A friction nut 72 mm long drives itself along this turning shaft over a stroke of at least 250 mm, and the host machine needs 30 mm of bare shaft beyond the nut at each end for bearings and a coupling made for 13 mm g6. Six ball-bearing outer rings, 13 mm across and crossed at 17.7° to the shaft, roll on it with 308 N each, 414 N at worst, while it turns at 692 rpm and passes 0.34 N m. It runs dry and uncovered indoors, and 3,000 are needed a year.

Small, hard rings on a bare shaft make surface pressure the main load. Two 13 mm cylinders crossed at 17.7° under 308 N reach about 1.6 GPa, which would dent soft steel. The torque is trivial beside that: 16 × 340 / (π × 13³) is under 1 MPa.

Induction-hardened shafting, ground to g6, is sold ready in this size. Only sawing, facing and chamfering remain, and the rolling surface is never touched.

Stroke, nut and bare ends need 250 + 72 + 60 = 382 mm, so I cut it at 400. Both ends get a 1 mm chamfer, which helps them into the host's bearings and coupling. There are no journals, flats or keyways, since the host grips the plain diameter.

The model, in FreeCAD:

```python
"""Shaft."""

import FreeCAD as App
import Part
from FreeCAD import Vector

SHAFT_D = 13
SHAFT_L = 400  # cut to the user's stroke; this length gives 268, with 30 bare beyond the nut at each end
SHAFT_CHAMFER = 1

shaft = Part.makeCylinder(SHAFT_D / 2, SHAFT_L, Vector(0, 0, 0), Vector(0, 0, 1))
end_edges = [e for e in shaft.Edges if isinstance(e.Curve, Part.Circle)]
shaft = shaft.makeChamfer(SHAFT_CHAMFER, end_edges)

result = shaft
Part.show(result)
```
